- The ornamented ring of a prayer wheel's drum: raised relief all round, and a row of beads near each edge.
- Datum: the axis, at mid-height. The covers' rims, 50 mm across, meet it at ±12.5 mm, and no ornament may reach past them.
- Lower cover: a lip 42.97 mm across enters 6 mm.
- Upper cover: screws in and out by hand. From the end inward it has a plain register of 43.97 mm for 1.8 mm, then a male M43 x 0.75 thread from 3.3 to 6 mm.
- Inside, a paper roll 34 mm across.
- At mid-height, a lug with an M3 x 0.5 stem, 5.5 mm long, seats at 23 mm radius. It pulls 30 N in any direction, 2.5 mm further out.
- Load: 100 N pressed on the side.
- Sweaty hands, no rain.
- 20,000 a year.

Relief all round a ring can't leave a two-part die, so the wall is cast in zinc between four slides and two cores, then plated gold. The slides part at 40 degrees to either side of the lug and of the point opposite, which falls between the crests of the medallions and flourishes. Flanks that look away from a slide's pull slope more. The bore is drafted 2 degrees from the middle to both ends.

The wall is 2.3 mm thick in the middle. Lines stand 0.4 mm high and the flourishes 1 to 1.3 mm. Each row has 108 beads, which reach 24.65 mm radius, inside the rims.

Both seats are bored in one chucking: 43 mm and 6.5 mm deep below; a 44 mm register and the thread above. That leaves 1.3 mm next to the bead rows.

The lug's 5.5 mm stem is longer than the 2.3 mm wall can hold, so a 6 mm boss grows inward to 17.4 mm radius. It gives 5.6 mm of tapped hole and clears the roll by 0.4 mm.

The model, in build123d:

```python
"""Drum wall."""

from functools import cache
from math import cos, degrees, radians, sin, tan
from build123d import *

DRUM_D, DRUM_H = 50, 31
RIM_H = 3
DRAFT = 2  # on the cast faces inside the drum
EDGE = 0.3  # chamfer of turned pieces
SEAT_D = 43
SEAT_PITCH = 0.75
REGISTER_D, REGISTER_H = 44, 1.8  # the top cover's fit, behind its thread
WALL_H, WALL_R = DRUM_H - 2 * RIM_H, 22.8
WALL_BORE, SEAT_H, THREAD_H, RUNOUT_H = 41, 6.5, 6.8, 8.2
BAND_R, BORDER_Z, BORDER_W = 23.5, 9, 0.5  # the band under each bead row, and the plain wire along its inner edge
BEADS, BEAD_R, BEAD_Z, BEAD_W, BEAD_L = 108, 23.9, 10.4, 1.5, 2.2
SLIDES = {0: 40, 90: 50, 180: 40, 270: 50}  # pull of each die slide, and the angle that it forms to either side
PANELS = 6
WIRE_W, WIRE_H, FIGURE_W, FIGURE_HEIGHTS = 0.6, 0.4, 0.8, (1.3, 1.15, 1)
ROOT, FLANK = 0.1, 0.1  # depth of the relief's root in the wall, and the least slope of its flanks
MEDALLION_RADII, LOOPS, LOOP_R, LOOP_RING_R = (7.2, 3.3), 12, 0.9, 5.25
SWIRL_R, SWIRL_PITCH, SWIRL_TURN = 0.8, 1.2, 390
CURLS = [[(0.5, 4.9), (0.7, 6.9), (1.8, 7.9), (3.1, 7.4), (3.2, 6.1), (2.1, 5.5)],
         [(4.8, 4.7), (4.7, 6.5), (5.4, 7.8), (6.6, 8), (7.3, 7.1), (6.7, 6.2)]]
FIGURES = [[[(3.2, -3.6), (1.6, -1), (-0.9, 0.7), (-2.8, 0.1), (-3.4, -1.8), (-2.7, -3.4), (-1.6, -3.7)],
            [(-2, -3.8), (-0.6, -2.8), (-0.3, 0), (-0.1, 2.4), (1.4, 3.6), (2.9, 2.7), (3.1, 0.6)],
            [(-3.3, 2.8), (-1.9, 3.6), (-0.1, 2.6)]],
           [[(2.4, 4), (3.1, 2.2), (2.7, 0), (2.5, -2.2), (3.2, -4)],
            [(2.9, 1.2), (1.2, 2.9), (-0.9, 3.6)],
            [(-2.8, 3.9), (-2.7, 1.5), (-0.8, -0.5), (-0.5, -2.7), (-2.7, -3.9)]]]
PAD_D, PAD_R, LUG_BOSS_D, LUG_BOSS_R = 5.5, 23, 6, 17.4
LUG_THREAD = 3
UP = (Align.CENTER, Align.CENTER, Align.MIN)
SLOPE = tan(radians(DRAFT))


def polar(radius, angle):
    return Vector(radius * cos(radians(angle)), radius * sin(radians(angle)))


def ridge(points, panel, width=WIRE_W, height=WIRE_H, closed=False):
    """A raised line on the wall, on the panel at that angle. Flanks that look away from their slide's pull slope more, so that it leaves the die."""
    path, count = Edge.make_spline([Vector(p) for p in points], periodic=closed), 2 * len(points)
    bearing = panel + degrees((path @ 0).X / WALL_R)
    off_pull = next(a for pull, reach in SLIDES.items() if abs(a := (bearing - pull + 180) % 360 - 180) < reach) - bearing + panel

    def corner(k, side, depth):
        way = path % (k / count)
        across = way.rotate(Axis.Z, 90 * side)
        outward = across + way * (0 if closed else (k == count) - (k == 0))
        p = path @ (k / count) + across * width / 2
        lean = tan(radians(off_pull) + (path @ (k / count)).X / WALL_R)
        p += (outward * (FLANK + abs(lean) / 8) + Vector((lean + abs(lean) * max(-1, min(1, outward.X))) / 2, 0)) * depth
        return polar(WALL_R + height - depth, panel + degrees(p.X / WALL_R)) + Vector(0, 0, p.Y)

    rails = [Edge.make_spline([corner(k, side, depth) for k in range(count + 1 - closed)], periodic=closed, parameters=list(range(count + 1)))
             for side, depth in ((1, height + ROOT), (1, 0), (-1, 0), (-1, height + ROOT))]
    faces = [Face.make_surface_from_curves(a, b) for a, b in zip(rails, rails[1:] + rails[:1])]
    for end in () if closed else (0, 1):
        a, b, c, d = (rail @ end for rail in rails)
        faces.append(Face.make_surface_from_curves(Edge.make_line(a, d), Edge.make_line(b, c)))
    solid = Solid(Shell(faces))
    if solid.volume < 0:  # sewn inside out
        solid.wrapped.Reverse()
    return solid


def relief(panel):
    """The medallion of the panel with that number, and the flourish and curls that follow it."""
    angle, between = panel * 360 / PANELS, (panel + 0.5) * 360 / PANELS
    rings = [(Vector(), r) for r in MEDALLION_RADII] + [(polar(LOOP_RING_R, k * 360 / LOOPS), LOOP_R) for k in range(LOOPS)]
    ridges = [ridge([centre + polar(r, a) for a in range(0, 360, 45)], angle, closed=True) for centre, r in rings]
    if panel:  # the first medallion carries the lug in place of a swirl
        ridges.append(ridge([polar(SWIRL_R + SWIRL_PITCH * a / 360, a) for a in range(0, SWIRL_TURN + 1, 30)], angle))
    ridges += [ridge([(x * u, y * v) for u, v in curl], between) for curl in CURLS for x in (1, -1) for y in (1, -1)]
    return ridges + [ridge(line, between, FIGURE_W, height) for line, height in zip(FIGURES[panel % 2], FIGURE_HEIGHTS)]


def beads(pull, reach):
    """The beads of both rows that one die slide forms, each with its root drawn out along the pull."""
    with BuildPart() as bead:
        with BuildSketch(Plane.YZ):
            SlotOverall(BEAD_L, BEAD_W, rotation=90)
            split(bisect_by=Plane.YZ, keep=Keep.BOTTOM)
        revolve(axis=Axis.Z, revolution_arc=180)
        with BuildSketch(Plane.YZ):
            SlotOverall(BEAD_L, BEAD_W, rotation=90)
        extrude(amount=-BEAD_W)
    pitch = 360 / BEADS
    spots = [polar(BEAD_R, pull - reach + (k + 0.5) * pitch) for k in range(round(2 * reach / pitch))]
    return [Pos(p.X, p.Y, z) * Rot(0, 0, pull) * bead.part for p in spots for z in (-BEAD_Z, BEAD_Z)]


@cache
def wall_outside():
    """The wall, solid, with all that the slides form."""
    edge_z = BORDER_Z - BORDER_W / 2
    with BuildPart() as wall:
        with BuildSketch(Plane.XZ):
            with BuildLine():
                Polyline((BAND_R, edge_z + BORDER_W), (BAND_R, WALL_H / 2), (0, WALL_H / 2), (0, 0), (WALL_R, 0),
                         (WALL_R, edge_z - FLANK * (BAND_R - WALL_R)), (BAND_R, edge_z))
                ThreePointArc((BAND_R, edge_z), (BAND_R + BORDER_W / 2, BORDER_Z), (BAND_R, edge_z + BORDER_W))
            make_face()
            mirror(about=Plane.XZ)
        revolve(axis=Axis.Z)
        with BuildSketch(Plane.YZ):
            Circle(PAD_D / 2)
        extrude(amount=PAD_R)
        add([solid for panel in range(PANELS) for solid in relief(panel)])
        add([solid for slide in SLIDES.items() for solid in beads(*slide)])
    return wall.part


def wall_inside():
    """The room inside the wall as cast: drafted from the middle, less the boss for the lug."""
    with BuildPart() as room:
        Cone(WALL_BORE / 2, WALL_BORE / 2 + SLOPE * WALL_H / 2, WALL_H / 2, align=UP, rotation=(0, 0, 180))
        mirror(about=Plane.XY)
        with BuildSketch(Plane.YZ.offset(LUG_BOSS_R)):
            Circle(LUG_BOSS_D / 2)
        extrude(amount=WALL_R - LUG_BOSS_R, mode=Mode.SUBTRACT)
    return room.part


with BuildPart() as wall:
    add(wall_outside())
    add(wall_inside(), mode=Mode.SUBTRACT)
    with Locations(Pos(0, 0, -WALL_H / 2) * Rot(180, 0, 0)):
        CounterSinkHole(SEAT_D / 2, SEAT_D / 2 + EDGE, SEAT_H, 90)
    with Locations((0, 0, WALL_H / 2)):
        CounterBoreHole((SEAT_D - SEAT_PITCH) / 2, SEAT_D / 2, THREAD_H, RUNOUT_H)
        CounterSinkHole(REGISTER_D / 2, REGISTER_D / 2 + EDGE, REGISTER_H + EDGE, 90)
    with BuildSketch(Plane.YZ):
        Circle(LUG_THREAD / 2)
    extrude(amount=DRUM_D / 2, mode=Mode.SUBTRACT)

result = wall.part
```
